A robot's claw rolls endlessly on this spindle, while a rotating nut inside it works the jaws. Distances run along the roll axis from the wrist. Two 25 x 37 x 7 ball bearings lie from 41 to 48 and from 71 to 78 mm. A gear with a 25 mm bore sits from 29 to 41 mm and brings up to 16 N m. The claw's palm bears at 93 mm, with four M4 screws 6 mm to each side of the axis and 18 above and below. The nut is 15 mm thick and needs a 15 x 17 x 10 plain bush; its 26 mm collar begins at 88 mm, with a needle thrust bearing, 28 mm across and 4 mm thick, behind it. Opening the jaws can press 3,000 N on that bearing. The claw holds 18 kg at 203 mm. Build 40 a year, as light as practical.

The hand sits at the end of a long arm, so the spindle is turned from 7075-T6 instead of steel. The load bends it most at the front bearing: 177 N x 0.128 m = 23 N m. With 25 mm outside and 17 inside that is 19 MPa.

The bore is 16 mm, which clears the nut, and widens to 17 for the bush. In front of that a recess of 28.2 mm, 9 mm deep, holds thrust bearing and collar. Its floor takes the 3,000 N.

The flange is 46 mm across and 14 mm thick, so the four M4 threads pass outside the recess. A 28 mm step behind it touches only the front bearing's inner ring.

The gear is held by a 4 mm key and a circlip. At 16 N m the key presses with 1,280 N on about 15 mm² of the spindle, 85 MPa. Under the keyway 2 mm of wall remain.

The part in build123d (millimetres):

```python
"""Claw spindle."""

from build123d import *

def corners(dx, dy, x=0, y=0):
    """The four points dx and dy to each side of a centre."""
    return [(x + a * dx, y + b * dy) for a, b in ((1, 1), (-1, 1), (-1, -1), (1, -1))]


JOURNAL = 0.01  # over the bore of a bearing
CIRCLIPS = {25: (23.9, 1.2, 1.3), 30: (28.6, 1.5, 1.6), 40: (37.5, 1.75, 1.85)}  # DIN 471: groove diameter, thickness, groove width
LEAD_IN = 0.5
HAND_FRONT = 24
NECK_FRONT = 78
NECK_D = 46
PALM_X = 93
PALM_SCREWS = corners(6, 18)
THRUST_T = 4
COLLAR_X = 88
NUT_BUSH = (17, 10)


def at(x=0, y=0, z=0, up=(0, 0, 1), along=None):
    """A frame whose Z points up and whose X points along."""
    return Plane((x, y, z), along or ((0, 1, 0) if abs(up[0]) > 0.9 else (1, 0, 0)), up).location


def pad(sketch, z0, z1, on=Location(), mode=Mode.ADD):
    """Extrudes a sketch from z0 to z1 of a frame."""
    extrude(sketch.moved(on * Pos(0, 0, z0)), z1 - z0, Plane(on).z_dir, mode=mode)


def pocket(sketch, z0, z1, on=Location()):
    pad(sketch, z0, z1, on, Mode.SUBTRACT)


def circles(d, points=((0, 0),)):
    with BuildSketch(mode=Mode.PRIVATE) as sketch:
        with Locations(*points):
            Circle(d / 2)
    return sketch.sketch


def slots(length, width, points=((0, 0),), angle=0):
    """Round-ended slots, by their overall length."""
    with BuildSketch(mode=Mode.PRIVATE) as sketch:
        with Locations(*points):
            SlotOverall(length, width, rotation=angle)
    return sketch.sketch


def turned(points, on=Location(), mode=Mode.ADD):
    """Revolves a half section of (diameter, z) corners about Z; a third number chamfers that corner."""
    with BuildSketch(Plane.XZ, mode=Mode.PRIVATE) as half:
        with BuildLine():
            Polyline([(p[0] / 2, p[1]) for p in points], close=True)
        make_face()
        for d, z, size in (p for p in points if len(p) > 2):
            chamfer(half.vertices().sort_by_distance((d / 2, z, 0))[0], size)
    revolve(half.sketch.moved(on), Axis.Z.located(on), mode=mode)


def holes(on, points, d, depth):
    """Holes down from a face. Tapped holes are drawn at the thread's diameter."""
    pocket(circles(d, points), -depth, 0, on)


def groove(d, z, way, over=JOURNAL):
    """Corners of a circlip's groove in a journal, in rising order; it begins at z and lies toward way."""
    floor, _, width = CIRCLIPS[d]
    low, high = sorted((z, z + way * width))
    return [(d + over, low), (floor, low), (floor, high), (d + over, high)]


GEARS_X = HAND_FRONT + 5

floor = COLLAR_X - THRUST_T
with BuildPart() as spindle:
    turned([(16, GEARS_X - 3.5), (25 + JOURNAL, GEARS_X - 3.5, LEAD_IN), *groove(25, GEARS_X, -1), (25 + JOURNAL, NECK_FRONT), (28, NECK_FRONT), (28, NECK_FRONT + 1), (NECK_D, NECK_FRONT + 1, 0.5),
            (NECK_D, PALM_X, 0.5), (28.2, PALM_X, LEAD_IN), (28.2, floor), (NUT_BUSH[0], floor, LEAD_IN), (NUT_BUSH[0], floor - NUT_BUSH[1]), (16, floor - NUT_BUSH[1])])  # AXK 1528 and a bush
    holes(at(z=PALM_X), PALM_SCREWS, 4, PALM_X - NECK_FRONT)
    pocket(slots(10, 4, angle=90), -2.5, 1, at(12.5, 0, GEARS_X + 6, (1, 0, 0)))  # DIN 6885 key 4 x 4

result = spindle.part
```
